This piece closes a toy car's right-hand mecanum wheel on the side of the gearbox; 40,000 a year. Datum: wheel axis and rollers' middle plane, outward positive, angles seen from outside.

Nine 2.0 x 32 mm pins cross that plane at 26.9 mm radius, at 5° and every 40° on, tilted 45° with inner ends anticlockwise. They already stand in the outer half, with 28 mm rollers on them, 11.2 mm thick in the middle, which run on a 65 mm circle; the flange must stay inside it. Trap all nine inner ends at once.

The outer half offers a flat hub face at -11.0, 27.7 mm across, with a keyway at 0°, 2.2 mm wide and 1.4 mm deep, and pilots for four 2.2 x 8 screws at 11 mm radius (45°, 135° and so on). A gate stub stands on it at -90°, 12.2 mm out. Keep its four 4.9 mm holes at 8 mm radius (0°, 90° and so on) open.

A 10 mm bearing nose reaches to -11.3; the gearbox wall is at -15.9. The wheel may carry 5 N.

Nine pins have to find their pockets in one push, so these are 2.1 mm wide, 0.1 mm over the pin, with bevelled mouths. They are drawn out along the wheel's axis, which also lets the mould pull straight. The wedges that carry them leave 0.2 mm to each roller's end.

Position should come from the hub. A rim round the drum centres the flange, and a 2.0 mm key in the 2.2 mm keyway sets its angle to within about 0.4° either way. The rim has to act before the pins do: these stand 1.8 mm past the wedges' faces at 45°, so they reach the pockets 1.8 x √2 = 2.5 mm before the floor seats. A rim 1.2 mm high would come 1.3 mm too late; at 3.2 mm it takes hold 0.7 mm ahead of them. The key can't do the same: in the 1.4 mm keyway, a 3.2 mm key would hold the floor 1.8 mm off the hub. It is 1.2 mm high, and so sets the angle only in the last 1.2 mm.

Until then a fitting tool takes the angle from the hub. Its two opposite pegs are stepped, 6.1 mm in the flange's cut-outs and 4.8 mm in the accessory holes, and reach 5 mm past the floor. Their play of 0.1 mm at 8 mm radius lets the flange turn by 0.7°, which shifts a pocket 0.14 mm across its pin. With the rim's play of 0.14 mm that makes 0.28 mm, and the bevelled mouths take in 0.4 mm.

The floor is 1.5 mm thick, which leaves 6.5 mm of each screw in the outer half. Its 12 mm opening clears the bearing nose by 1 mm all round. Cut-outs of 6.2 mm keep the accessory holes free, and a slot clears the gate stub. The ring ends at -14.3, 1.6 mm from the gearbox.

It is injection moulded in ABS, which suits a rigid shell with this much detail at this volume.

The model, in build123d:

```python
"""Inner flange right."""

from functools import cache
from math import cos, radians, sin, sqrt
from build123d import *

PITCH = 8.0
BEAM_H = 7.8
CBORE_D = 6.2
WHEEL_R = 32.5
WHEEL_HALF = 14.3
ROLLERS, ROLLER_AT, ROLLER_TILT, ROLLER_PHASE = 9, 26.9, 45.0, 5.0
CORE_L = 28.0
ROLLER_PIN_D = 2.0
ROLLER_PIN_L = 32.0
END_PLAY = 0.2
POCKET_PLAY = 0.1
POCKET_LEAD = 0.35
FLANGE_T, CUP_WALL, CUP_R, FLOOR_R, FLOOR_Z = 1.6, 1.5, 19.75, 12.5, -3.2
HUB_Z = FLOOR_Z - BEAM_H
WHEEL_SCREW_R = 11.0
HUB_GATE_R, GATE_SLOT_W = 12.2, 2.6
LOBE = [(12, 27.2), (16.5, 28.2), (20, 30.6), (24.5, 31.3), (31, 30.6), (38, 29.2), (45, 27.9)]  # degrees from a roller's middle, radius
NOTCH_APEX, NOTCH_DEPTH, NOTCH_END = (16.0, 12.0), 2.8, 34.0
WEDGE_Z, RIM_R, RIM_DROP = 8.6, 27.6, 0.7  # the face falls away by RIM_DROP a millimetre outside RIM_R
BEARING_D = 10.0
SCREW_CLEAR = 2.4
BASE = (Align.CENTER, Align.CENTER, Align.MIN)
FLIP = Rot(180, 0, 0)


def polar(angle, radius):
    return radius * cos(radians(angle)), radius * sin(radians(angle))


@cache
def flange_outline():
    with BuildSketch() as outline:
        with BuildLine():
            Spline(*[polar(k * 360 / ROLLERS + a, r) for k in range(ROLLERS) for a, r in LOBE], periodic=True)
        make_face()
    return outline.sketch


@cache
def flange_notch():
    """The V that each lobe shows on the wheel's face: one wall is square to the roller, the other follows the next roller."""
    x, y = NOTCH_APEX
    with BuildPart() as notch:
        with BuildSketch(Plane.YZ.offset(NOTCH_END)):
            Polygon((y - 0.6, WHEEL_HALF + 0.6), (y + NOTCH_DEPTH + 0.6, WHEEL_HALF - NOTCH_DEPTH - 0.6), (y + 30, WHEEL_HALF + 0.6), align=None)
        loft([*notch.pending_faces, Vertex(x - 3.2, y - 0.6, WHEEL_HALF + 0.6)], ruled=True)
        with Locations(Rot(0, 0, 51) * Pos(0, 20, 0)):
            Box(100, 40, 100, mode=Mode.SUBTRACT)
    return notch.part


@cache
def flange_face():
    """All that lies under the wheel's face, whose rim is bevelled."""
    with BuildPart() as under:
        with BuildSketch(Plane.XZ):
            Polygon((0, 0), (NOTCH_END, 0), (NOTCH_END, WHEEL_HALF - RIM_DROP * (NOTCH_END - RIM_R)), (RIM_R - 1, WHEEL_HALF + RIM_DROP), (0, WHEEL_HALF + RIM_DROP), align=None)
        revolve(axis=Axis.Z)
    return under.part


@cache
def pin_pocket(width):
    """The end of a roller's pin, drawn out along the wheel's axis, with a lead-in from the wedge's face."""
    place, deep, face = Pos(ROLLER_AT, 0, 0) * Rot(-ROLLER_TILT, 0, 0), ROLLER_PIN_L / 2 + 0.1, CORE_L / 2 + END_PLAY
    with BuildPart() as pocket:
        with Locations(place):
            Cylinder(width / 2, deep, align=BASE)
        reach = deep / sqrt(2)
        with BuildSketch(Plane.YZ.offset(ROLLER_AT)):
            Polygon((0, 0), (reach, 0), (reach, reach), align=None)
        extrude(amount=width / 2, both=True)
        extrude(pocket.faces().filter_by(GeomType.PLANE).sort_by(Axis((0, 0, 0), (0, 1, 1)))[-1], WEDGE_Z, dir=(0, 0, -1))
        with BuildSketch(Plane(place * Pos(0, 0, face - 0.05))):
            Rectangle(width + 2 * POCKET_LEAD + 0.1, PITCH / 2, align=(Align.CENTER, Align.MIN))
        extrude(amount=POCKET_LEAD + 0.1, taper=45)
    return pocket.part


@cache
def flange():
    """The scalloped ring of a left-hand wheel, with a wedge for each roller."""
    face, under = (CORE_L / 2 + END_PLAY) * sqrt(2), WHEEL_HALF - FLANGE_T
    with BuildPart() as wedge:
        for x, low, flat, foot in ((CUP_R - 3, under - 0.2, 12.6, 14.0), (ROLLER_AT - 2.6, WEDGE_Z, 14.4, 22.0), (NOTCH_END, WEDGE_Z, 14.4, 22.0)):
            with BuildSketch(Plane.YZ.offset(x)):
                Polygon((face - under - 0.3, under + 0.3), (face - low, low), (flat, low), (foot, under + 0.3), align=None)
        loft(ruled=True)
    with BuildPart() as blank:
        loft([Pos(0, 0, WEDGE_Z - 1) * scale(flange_outline(), 0.995, about=(0, 0, 0)), Pos(0, 0, WHEEL_HALF) * flange_outline()], ruled=True)
    with BuildPart() as ring:
        with Locations((0, 0, under)):
            Cylinder(WHEEL_R, FLANGE_T, align=BASE)
        with PolarLocations(0, ROLLERS):
            add(wedge.part)
        add(blank.part, mode=Mode.INTERSECT)
        add(flange_face(), mode=Mode.INTERSECT)
        with PolarLocations(0, ROLLERS):
            add(flange_notch(), mode=Mode.SUBTRACT)
        Cylinder(CUP_R + 0.3, 2 * WHEEL_R, mode=Mode.SUBTRACT)
    return ring.part


WHEEL_SCREWS = [polar(45 + 90 * k, WHEEL_SCREW_R) for k in range(4)]
DRUM_R, KEY_W = FLOOR_R + CUP_WALL, 2.0
GUIDE_H = 3.2  # the rim finds the drum before the pins reach their pockets, 2.5 above the seat


@cache
def make_inner_flange_left():
    """Lies as it does in the wheel. A rim on its floor pilots the outer half's drum."""
    seat = HUB_Z - CUP_WALL
    with BuildPart() as half:
        with BuildSketch(Plane.XZ):
            Polygon((BEARING_D / 2 + 1, seat), (DRUM_R + 2.4, seat), (CUP_R, -WHEEL_HALF), (CUP_R + 0.6, -WHEEL_HALF), (CUP_R + 0.6, -WHEEL_HALF + FLANGE_T),
                    (DRUM_R + 2.8, HUB_Z), (DRUM_R + 1.2, HUB_Z), (DRUM_R + 1.1, HUB_Z + GUIDE_H), (DRUM_R, HUB_Z + GUIDE_H), (DRUM_R - 0.05, HUB_Z), (BEARING_D / 2 + 1, HUB_Z), align=None)
        revolve(axis=Axis.Z)
        with Locations(Rot(0, 0, -ROLLER_PHASE) * FLIP):
            add(flange())
            with PolarLocations(0, ROLLERS):
                add(pin_pocket(ROLLER_PIN_D + POCKET_PLAY), mode=Mode.SUBTRACT)
        with Locations((DRUM_R - 0.3, 0, HUB_Z)):
            Box(1.6, KEY_W, 1.2, align=BASE)  # lower than the rim, since the keyway is 1.4 deep
        with Locations((0, 0, HUB_Z)):
            with PolarLocations(PITCH, 4):
                Cylinder(CBORE_D / 2, PITCH, mode=Mode.SUBTRACT)
            with Locations(*WHEEL_SCREWS):
                Cylinder(SCREW_CLEAR / 2, PITCH, mode=Mode.SUBTRACT)
        with BuildSketch(Plane.XY.offset(HUB_Z)):  # clears the stub of the outer half's gate
            SlotCenterPoint((0, PITCH + 2), (0, HUB_GATE_R), GATE_SLOT_W)
        extrude(amount=-CUP_WALL, mode=Mode.SUBTRACT)
    return half.part


shape = make_inner_flange_left()

with BuildPart() as half:
    add(shape)
    mirror(about=Plane.XZ, mode=Mode.REPLACE)

result = half.part
```
